This is the left side of the moving stage of a stacker's telescopic mast. Heights are from its foot, fore-and-aft positions from its middle.

1. It rises inside a fixed channel with 70 mm between its tracks, whose middle is 5 mm forward and whose web is 30 mm outside this part.
2. Two stubs for 69.3 mm rollers project into that channel at heights 45 and 650. Each has a 25 mm spigot.
3. Side-roller blocks sit on the same face. Each takes two M6 screws, 26 mm forward and 16 mm back, at heights 126 and 599.
4. The carriage's rollers, 69.3 mm across and 23 wide, run inside this part. They are 490 mm apart, reach a height of 1,611 and push 10.6 kN each, in opposite directions. The carriage's side rollers, 20 mm wide, run along the middle of the web's inside with 0.3 mm of play, and pass the upper stub.
5. A cap lies on top at 1,648, held by M8 screws 42.5 mm fore and aft, 22 mm in from the outer face.
6. A bulkhead stands 55 mm ahead.
7. 300 a year.

Rollers have to run inside this part while it runs on rollers itself, so it is a channel: its flanges are the carriage's tracks, and its web carries the stubs. I saw it from rolled mast channel, 100 × 40 mm and 15 mm thick. That leaves 70 mm between the flanges, 0.7 more than the rollers, and 5 mm to the bulkhead.

The carriage's couple is 10.6 kN × 490 mm = 5.2 kN m. The section modulus is 52,400 mm³, so bending reaches 99 MPa, and S355 leaves room for shocks.

The holes for the stubs are reamed through the web, close to the middle of its depth, where bending stress is low. The stubs are welded in, and their ends are ground flush with the web's inside, because a bead there would stop the carriage's side rollers. The M6 threads for this part's own side-roller blocks are in the web too. The cap's M8 holes go 25 mm down into the flanges' ends.

CAD program (FreeCAD, mm):

```python
"""Left inner upright, standing on z = 0. Forward is -x; its outer face is y = 0."""

import FreeCAD as App
import Part
from FreeCAD import Vector


def corners(a, b, at=(0, 0)):
    return [(at[0] + i * a / 2, at[1] + j * b / 2) for i in (1, -1) for j in (1, -1)]


GROUND, BASE_T = 25, 50
BASE_TOP = GROUND + BASE_T
CHANNEL_W, CHANNEL_H, CHANNEL_T = 100, 40, 15  # mast rollers are bought in the grade that leaves 0.7 between the flanges
OUTER_X, OUTER_Y, INNER_X, SIDE_GAP, MAST_TOP = 58, 338, 53, 30, 1735  # inner mast
INNER_Y = OUTER_Y - CHANNEL_T - SIDE_GAP
CAP_T = 12
CAP_Z = MAST_TOP - CAP_T
CAP_SCREWS = corners(CHANNEL_W - CHANNEL_T, 2 * (INNER_Y - 22))
STUB_SPIGOT = 25
MAST_ROLLER_ZS = (120, 725)  # the rated load puts 8.6 and 10.6 kN on rollers that bear 12.4
SIDE_OFF = 66
SIDE_BOLTS = [(21, 15), (-21, 15)]
MAST_SIDE_ZS = (MAST_ROLLER_ZS[0] + SIDE_OFF, MAST_ROLLER_ZS[1] - SIDE_OFF)


def bore(shape, points, d, depth, direction):
    """Holes into faces at the points, going along direction."""
    return shape.cut([Part.makeCylinder(d / 2, depth, point, direction) for point in points])


def channel(length):
    """Mast section: its back on y = 0, open toward +y."""
    outer = Part.makeBox(CHANNEL_W, CHANNEL_H, length, Vector(-CHANNEL_W / 2, 0, 0))
    inner = Part.makeBox(CHANNEL_W - 2 * CHANNEL_T, CHANNEL_H - CHANNEL_T, length,
                         Vector(CHANNEL_T - CHANNEL_W / 2, CHANNEL_T, 0))
    return outer.cut(inner)


s = 1

p = channel(CAP_Z - BASE_TOP)
p = bore(p, [Vector(x, INNER_Y - y, CAP_Z - BASE_TOP) for x, y in CAP_SCREWS if y > 0], 8, 25, Vector(0, 0, -1))
x = s * (INNER_X - OUTER_X)
p = bore(p, [Vector(x, 0, z - BASE_TOP) for z in MAST_ROLLER_ZS], STUB_SPIGOT, CHANNEL_T, Vector(0, 1, 0))
p = bore(p, [Vector(x + dx, 0, z - BASE_TOP + dz) for z in MAST_SIDE_ZS for dx, dz in SIDE_BOLTS], 6, CHANNEL_T, Vector(0, 1, 0))

result = p
Part.show(result)
```
